Circulating gas passes through two ports in a glovebox's roof, a 3 mm stainless sheet with holes of 40.2 mm, and at each port this part, TIG welded into the hole all round, connects a dust filter inside to a pipe outside. The 350 g filter screws in from below by a spigot M36 x 1.5, 7.5 mm long with a bore of 32 mm, until its 44 mm shoulder seals level with the roof's underside; the pipe has a KF40 flange to ISO 2861, held by a clamp whose wing nut is turned by hand and sweeps to 11 mm below this part's sealing face. The passage must be gas-tight at 18 mbar either way, for gas with less than 1 ppm of oxygen and water, and no narrower than the filter; 120 are needed a year.

A stock KF40 weld stub has a bore of 36 mm, which leaves no metal for an M36 thread. This stub is therefore turned in one piece from thicker-walled 304 hollow bar, with no joint between thread and flange.

The thread is 10.5 mm long: 7.5 for the spigot and two turns of run-out. Behind it 2 mm of wall remains, as the tube is 40 mm outside to fit the roof's hole. The weld to the roof runs round this thin wall and draws it in, so an M36 x 1.5 tap is run through the thread after welding. Above the thread the bore is 36 mm, so the filter's 32 stays the narrowest place.

The stub is 40 mm long. With its lower end level with the roof's underside, its face stands 37 mm above the roof, and 26 mm is left for fingers under the wing nut. The flange follows the standard: 55 mm across, with a 15° taper and a recess of 41.2 x 2.5. Face and recess are cut in one chucking, so they run true to each other.

The part in CadQuery (millimetres):

```python
"""Filter stub. Threaded M36 x 1.5 from below, for a dust filter"""

import math
import cadquery as cq

KF = {40: (55, 41.2, 40, 36, 70), 25: (40, 26.2, 25, 22, 55)}
KF_RIM = 3
KF_RECESS = 2.5
KF_TAPER = math.tan(math.radians(15))
KF_LONG = 40


def kf_profile(size, length):
    """A KF flange with its face on z = 0 and its tube below."""
    outside, recess, tube, bore, _ = (d / 2 for d in KF[size])
    return [
        (bore, -length),
        (tube, -length),
        (tube, -KF_RIM - KF_TAPER * (outside - tube)),
        (outside, -KF_RIM),
        (outside, 0),
        (recess, 0),
        (recess, -KF_RECESS),
        (bore, -KF_RECESS),
    ]


size = 40
length = KF_LONG

flange = (
    cq.Workplane("XZ")
    .polyline(kf_profile(size, length))
    .close()
    .revolve(360, (0, 0, 0), (0, 1, 0))
)

result = flange
```
